- First gear of a toy's wheel drive, fixed on the motor's shaft.
- Shaft: 2 mm steel, knurled, standing 9 mm out of the motor's front face. A bearing boss takes up the first 1.6 mm.
- Mating wheel: acetal, 36 teeth, module 0.5, 20 degrees, profile shifted inwards by 0.4 module. Its face runs from 2.9 to 5.1 mm off the motor's front.
- Centre distance 11.25 mm; ratio 4:1.
- About 10,000 rpm; 1.5 mN m at most, when the motor is held at its current limit.
- Greased, indoors, and it should run quietly.
- 400,000 a year.

A 4:1 ratio against 36 teeth means 9 teeth, few enough to be undercut in standard form. The wheel is shifted in by 0.4 module, so the pinion shifts out by the same amount and the centre distance stays at 11.25. This also thickens the hub: the root is 3.65 across, which leaves 0.83 mm of wall round the bore.

Such a shift makes the tips thin. At full height they would end in a land of about 0.06 mm; shortened to 0.85 module they keep 0.19.

The tooth load is small, 1.5 mN m / 2.25 mm = 0.7 N. The press fit matters more. Nylon stretches over a knurl without splitting easily, and it runs well on acetal. The bore is 1.98 for the 2 mm shaft, with a lead-in at one end.

It is moulded with teeth and bore in the same half of the tool, so that they run true. A length of 4.6 covers the wheel's 2.2 mm face and gives the bore more grip.

CAD program (FreeCAD, mm):

```python
"""Pinion. Its end at z = 0, with the lead-in, faces the motor and stands 2.6 mm off the motor's front."""

import math
import FreeCAD as App
import Part
from FreeCAD import Vector

Z = Vector(0, 0, 1)
SIDES = 1, -1  # left, right
LEAD_IN = 0.3
MODULE = 0.5
PINION_T = 9
SHIFT = 0.4
BACKLASH = 0.05
ROOT_R = 0.15
PRESSED_D = 1.98
PINION_L = 4.6


def bore(d, depth):
    """A hole with a lead-in."""
    lead_in = Part.makeCone(d / 2 + LEAD_IN, d / 2, LEAD_IN + 0.01, Vector(0, 0, -0.01))
    return lead_in.fuse(Part.makeCylinder(d / 2, depth - LEAD_IN, Vector(0, 0, LEAD_IN)))


def tangent_arc(start, end, tangent):
    """An arc from start to end that leaves start along the unit vector tangent."""
    chord = end - start
    way = tangent + chord / chord.Length
    return Part.Arc(start, start + way * (chord.Length / way.dot(way)), end)


def gear_outline(teeth):
    """Involute teeth of 20 degrees with rounded roots, one centred on +x. Pinions are shifted out and wheels in."""
    shift = SHIFT if teeth == PINION_T else -SHIFT
    pitch, pressure = MODULE * teeth / 2, math.radians(20)
    base, root = pitch * math.cos(pressure), pitch + MODULE * (shift - 1.25)
    tip = pitch + MODULE * (shift + (0.85 if teeth == PINION_T else 1))
    thick = MODULE * (math.pi / 2 + 2 * shift * math.tan(pressure)) - BACKLASH
    foot, flare = max(base, root + ROOT_R + 0.05), math.degrees(ROOT_R / root)

    def involute(a):
        return math.tan(a) - a

    def half(r):
        return math.degrees(thick / 2 / pitch + involute(pressure) - involute(math.acos(min(base / r, 1))))

    def at(r, s, k, out=0):
        angle = math.radians(k * 360 / teeth + s * (half(max(r, foot)) + out))
        return Vector(r * math.cos(angle), r * math.sin(angle), 0)

    outline = []
    for k in range(teeth):
        for s in SIDES:
            start, end = at(foot, s, k), at(root + ROOT_R, s, k)
            flank = end - start
            outline.append(Part.LineSegment(start, end))
            outline.append(tangent_arc(end, at(root, s, k, flare), flank / flank.Length))
            outline.append(Part.Arc(start, at((foot + tip) / 2, s, k), at(tip, s, k)))
        outline.append(Part.LineSegment(at(tip, -1, k), at(tip, 1, k)))
        outline.append(Part.LineSegment(at(root, 1, k, flare), at(root, -1, k + 1, flare)))
    edges = Part.sortEdges([curve.toShape() for curve in outline])[0]
    return Part.Face(Part.Wire(edges))


pinion = gear_outline(PINION_T).extrude(Z * PINION_L)
pinion = pinion.cut(bore(PRESSED_D, PINION_L))

result = pinion
Part.show(result)
```
